In a motor's winding, this conductor takes 14 A, and 43 A for short peaks, from the end of one coil to the start of the next in its phase. The coil ends are bare 1.6 mm copper wires parallel to the motor's axis, one at radius 74.1 mm and the other at 84.7 mm, 73.8° further round. It lies on the floor of a plastic trough between radii 71.6 and 87.0 mm, 2.3 mm deep, and the wires stand 1.4 mm above that floor. Copies at 30° steps lie on the same floor and must not touch. The joints are soldered by hand and potted in epoxy. Nine go into each motor, 13,500 a year.

Copper strip 1 mm thick and 2.4 mm wide has 2.4 mm² of section, more than the wire's 2.0 mm², so the link is not the hot spot.

The path is an arc that climbs from the inner wire to the outer. It gains 10.6 mm over 73.8°, about 4.3 mm in 30°, so strips 2.4 mm wide lie about 2 mm apart. The eyes come closest: their centres lie 4.2 mm from the next link's centre line, which leaves 4.2 - 2.0 - 1.2 = 1.0 mm between copper and copper, for the epoxy to fill. All nine fit on one level without crossing, and one shape serves every place.

Each end is a 4 mm eye with a 1.8 mm hole, which leaves 0.1 mm round the wire for solder. The wire ends 0.4 mm above the copper. At 13,500 a year a press tool pays: one link a stroke, with its two holes as pilots, then tumbled to take off burrs that could cut into the insulation.

The model, in OpenSCAD:

```openscad
// Coil link.

$fn = 96;

TEETH = 12;
WIRE_PITCH = 1.8;  // with room for the crossings from layer to layer; varnish fills the rest
LAYER_CORNERS = [32, 32, 32, 32, 19];  // quarter turns that advance, layer by layer
COIL_START = 80.5;
COIL_R = 3;  // centre line of the first layer at a corner
COIL_CORNER = 7.55;  // from the tooth's middle to the centre of that corner
START_POST = [84.6, -3.5];  // the coil's start stands up behind the yoke; its finish runs straight out of the slot
POST_HOLE = 1.8;  // in the links, for solder
LINK_T = 1;
LINK_W = 2.4;  // a fifth more copper than the wire has
LINK_EYE = 4;
LINK_SPAN = 3;  // teeth from one coil of a phase to the next
eps = 0.01;

function polar(radius, degrees) = radius * [cos(degrees), sin(degrees)];

TOOTH_ANGLE = 360 / TEETH;
LAST_LAYER = len(LAYER_CORNERS) - 1;
// how far each quarter turn advances along the tooth, layer by layer
ADVANCES = [for (layer = [0:LAST_LAYER]) WIRE_PITCH / 4 * (layer % 2 == 1 ? 1 : -1)];
FINISH_POST = [
    COIL_START + LAYER_CORNERS * ADVANCES,
    COIL_CORNER + COIL_R + LAST_LAYER * WIRE_PITCH
];

// A coil's post on that tooth, as radius and angle; the ring and its links are seen from the rear.
function post(point, tooth) =
    [norm(point), -atan2(point[1], point[0]) - tooth * TOOTH_ANGLE];

COIL_LINK = [post(FINISH_POST, 0), post(START_POST, LINK_SPAN)];  // from a coil's finish to the next start of its phase

// Centre of the circle through three points.
function arc_centre(a, b, c) =
    let (p = b - a, q = c - a, d = 2 * (p[0] * q[1] - p[1] * q[0]))
    a + [q[1] * (p * p) - p[1] * (q * q), p[0] * (q * q) - q[0] * (p * p)] / d;

// A strip of that width along the arc from one point through another to the last.
module arc_strip(from, through, to, width) {
    centre = arc_centre(from, through, to);
    r = norm(from - centre);
    start = atan2(from[1] - centre[1], from[0] - centre[0]);
    end = atan2(to[1] - centre[1], to[0] - centre[0]);
    translate(centre)
        polygon([
            for (i = [0:$fn]) polar(r + width / 2, start + (end - start) * i / $fn),
            for (i = [$fn:-1:0]) polar(r - width / 2, start + (end - start) * i / $fn)
        ]);
}

// A curved strip from the first post to the last, with an eye on each post.
module link_outline(posts) {
    first = posts[0];
    last = posts[len(posts) - 1];
    middle = (first + last) / 2;
    offset(r = -LINK_T) offset(delta = LINK_T)
        union() {
            arc_strip(polar(first[0], first[1]), polar(middle[0], middle[1]), polar(last[0], last[1]), LINK_W);
            for (at = posts)
                translate(polar(at[0], at[1]))
                    circle(LINK_EYE / 2);
        }
}

module link(posts) {
    difference() {
        linear_extrude(LINK_T)
            link_outline(posts);
        for (at = posts)
            translate(concat(polar(at[0], at[1]), -eps))
                cylinder(h = LINK_T + 2 * eps, r = POST_HOLE / 2);
    }
}

link(COIL_LINK);
```
